- Foot plate of a two-legged robot that shuffles without lifting its feet.
- Datum: the point under the hip axis; x outboard, toes toward -y.
- Ankle upright, on top: a plate 2.8 to 3.1 mm thick across the foot, its middle at (5.3, -14.5). It has 6 mm tabs 10 mm either side and an M3 screw from below between them.
- Heel upright, on top: the same thickness, middle at (0, 24.7), with 4 mm tabs 6.5 mm either side and an M3 screw between.
- Underneath: four stick-on pads, 9.5 mm across and 2 mm thick, at (-10, -34), (28, -32), (-9, 15) and (14, 26).
- Room: 28 mm inboard, because of the other foot, and 40 mm outboard.
- Load: up to 3.5 N on one foot.
- Left and right feet are mirror images; 10,000 soles a year in all.

The pads decide the outline. I draw a circle round each group: toes of 9.5 mm radius at the front corners, a larger middle toe, and a round heel of 19 mm radius. Straight flanks join toes and heel. Every pad then lies wholly on the plate, and the foot measures 52.5 × 82 mm, 19 mm inboard and 33.5 mm outboard. The clefts between the toes have 2.5 mm fillets.

Left and right soles are mirror images, but a flat plate with only through cuts can be turned over. So I use no countersinks, and one pattern serves both feet. The flat-head screws then stand 1.3 mm proud below, and the 2 mm pads keep them off the floor.

The tab slots are 3.25 mm wide, to take the thickest upright. The heel's slots come within 2.3 mm of the edge, the thinnest place.

Material is 3 mm acrylic, laser-cut.

CAD program (build123d, mm):

```python
"""Sole. The left sole; turned over, it is the right one."""

import math
from build123d import *

T = 3  # cast acrylic sheet
PLAY = 0.25  # of a tab in its slot
M3_HOLE = 3.4
SERVO_L = 22.8
SERVO_AXIS = 6.1  # from the lead's end of the case
SERVO_OFFSET = SERVO_L / 2 - SERVO_AXIS  # from the shaft to the middle of the case
SERVO_GAP = 8.5  # from the ears to the plate that the horn drives
INNER_TOE, MIDDLE_TOE, OUTER_TOE = (-9.5, -34), (7.3, -36.5), (24, -33.5)
TOE_R, MIDDLE_TOE_R, TOE_BLEND = 9.5, 10.5, 2.5
HEEL, HEEL_R = (4.5, 16), 19
UPRIGHT_TAB_W, UPRIGHT_TAB_PITCH = 6, 20
HEEL_TAB_W, HEEL_TAB_PITCH = 4, 13
PIVOT_GAP = 1.2  # thick sheet (0.2), the float of four tab joints (0.5) and the servo and horn (0.3) leave 0.2 of it
LEG_FRONT_Y, LEG_REAR_Y = -23, 20.5  # middles of the two leg plates
UPRIGHT_Y = LEG_FRONT_Y + SERVO_GAP
HEEL_Y = LEG_REAR_Y + T + PIVOT_GAP


def corners_near(sketch, points, reach):
    return [v for v in sketch.vertices() if any(math.dist((v.X, v.Y), p) < reach for p in points)]


def tab_seat(width, pitch):
    """Two slots and the screw hole between them, which take a plate on edge."""
    with BuildSketch() as seat:
        with GridLocations(pitch, 0, 2, 1):
            Rectangle(width + PLAY, T + PLAY)
        Circle(M3_HOLE / 2)
    return seat.sketch


def flank(toe, side):
    """Ends of the straight edge that touches a toe and the heel."""
    way = Vector(HEEL) - Vector(toe)
    normal = way.normalized().rotate(Axis.Z, -side * math.degrees(math.acos((TOE_R - HEEL_R) / way.length)))
    return Vector(toe) + normal * TOE_R, Vector(HEEL) + normal * HEEL_R


(inner_front, inner_rear), (outer_front, outer_rear) = flank(INNER_TOE, -1), flank(OUTER_TOE, 1)
clefts = [((toe[0] + MIDDLE_TOE[0]) / 2, MIDDLE_TOE[1] - MIDDLE_TOE_R / 3) for toe in (INNER_TOE, OUTER_TOE)]
with BuildPart() as sole:
    with BuildSketch() as outline:
        Polygon(inner_front, INNER_TOE, OUTER_TOE, outer_front, outer_rear, inner_rear, align=None)
        with Locations(INNER_TOE, OUTER_TOE):
            Circle(TOE_R)
        with Locations(MIDDLE_TOE):
            Circle(MIDDLE_TOE_R)
        with Locations(HEEL):
            Circle(HEEL_R)
        fillet(corners_near(outline, clefts, TOE_BLEND), TOE_BLEND)
        with Locations((SERVO_OFFSET, UPRIGHT_Y)):
            add(tab_seat(UPRIGHT_TAB_W, UPRIGHT_TAB_PITCH), mode=Mode.SUBTRACT)
        with Locations((0, HEEL_Y)):
            add(tab_seat(HEEL_TAB_W, HEEL_TAB_PITCH), mode=Mode.SUBTRACT)
    extrude(amount=T)

result = sole.part
```
